A paralysed user leans the belly against a steel bar across the front of a standing frame, and this part cushions it. From the bar's axis, the bar is up to 20 mm deep and 40 mm high, and the user's side may stand up to 50 mm away. On one half of the bar, nuts and screws project 7.5 mm above it; on the other half they project below. The sides of the frame leave 400 mm of length. A cloth skin 1 mm thick goes round it. The cushion has to come off upward without dismantling the bar, so that those screws can be turned. One frame takes one; 200 are made a year.

Everything here runs along the bar, so I choose one constant section, contour-cut in long lengths and cut off at 294 mm. No mould is needed.

The section is 110 mm deep and 112 mm high. A slot open at the bottom lets it drop over the bar and lift off again. At 18 mm it is 2 mm narrower than the bar, so the foam grips. Over the slot, a recess 14 mm wide and 9 mm high takes the nuts and their screws; those underneath lie in the slot.

On the user's side the face is 38 mm from the bar's axis, which leaves 28 mm of foam over the steel. Its edges are rounded to 25 mm, so they don't press a line into the belly. The far edges have 43 mm.

The side away from the user carries little, so a channel of 82 × 40 mm runs through it and removes about 30% of the foam.

CAD program (build123d, mm):

```python
"""Belly foam."""

from build123d import *

BAR_SLEEVE = (20, 40, 2, 3)
SKIN = 1.2
CLOTH = 1
BELLY = (296, 114, 112, 44, 39)
CUSHION_R = 26
FOAM_GRIP, FOAM_SLIT = 2, 5  # by which a slot is narrower than its bar; width of a slit for a sunk plate, which this cushion doesn't have
BELLY_CHANNELS = (82, 40, [(-39, 0)])


def outline(corners, radius):
    with BuildSketch() as plate:
        with BuildLine():
            FilletPolyline(*corners, radius=radius, close=True)
        make_face()
    return plate.sketch


def cushion_outline(size, inset):
    """Corners and radii, seen along the bar, which lies at the origin."""
    _, height, depth, radius, reach = size
    near, far, top = reach - inset, reach - depth + inset, height / 2 - inset
    return [(near, -top), (near, top), (far, top), (far, -top)], [r - inset for r in (CUSHION_R, CUSHION_R, radius, radius)]


def cushion_section(size, bar_width, bar_height, relief=0, plate=0, channels=None):
    """The slot for the bar opens downward."""
    with BuildSketch() as section:
        add(outline(*cushion_outline(size, CLOTH)))
        with Locations((0, bar_height / 2)):
            RectangleRounded(bar_width, 2 * size[1], 3, align=(Align.CENTER, Align.MAX), mode=Mode.SUBTRACT)
        if relief:
            Rectangle(WELD_NUT[0], bar_height + 2 * relief, mode=Mode.SUBTRACT)
        if plate:
            with Locations(((BAR_SLEEVE[0] - FOAM_GRIP) / 2 + SKIN, plate / 2)):
                Rectangle(FOAM_SLIT, 2 * size[1], align=Align.MAX, mode=Mode.SUBTRACT)
        if channels:
            with Locations(*channels[2]):
                SlotOverall(*channels[:2], rotation=90, mode=Mode.SUBTRACT)
    return section.sketch


def cushion_core(size, bar_width, bar_height, **room):
    with BuildPart() as core:
        extrude(cushion_section(size, bar_width - FOAM_GRIP, bar_height, **room), amount=size[0] / 2 - CLOTH, both=True)
    return core.part


WELD_NUT = (14, 5.6)

result = cushion_core(BELLY, *BAR_SLEEVE[:2], relief=9, channels=BELLY_CHANNELS)
```
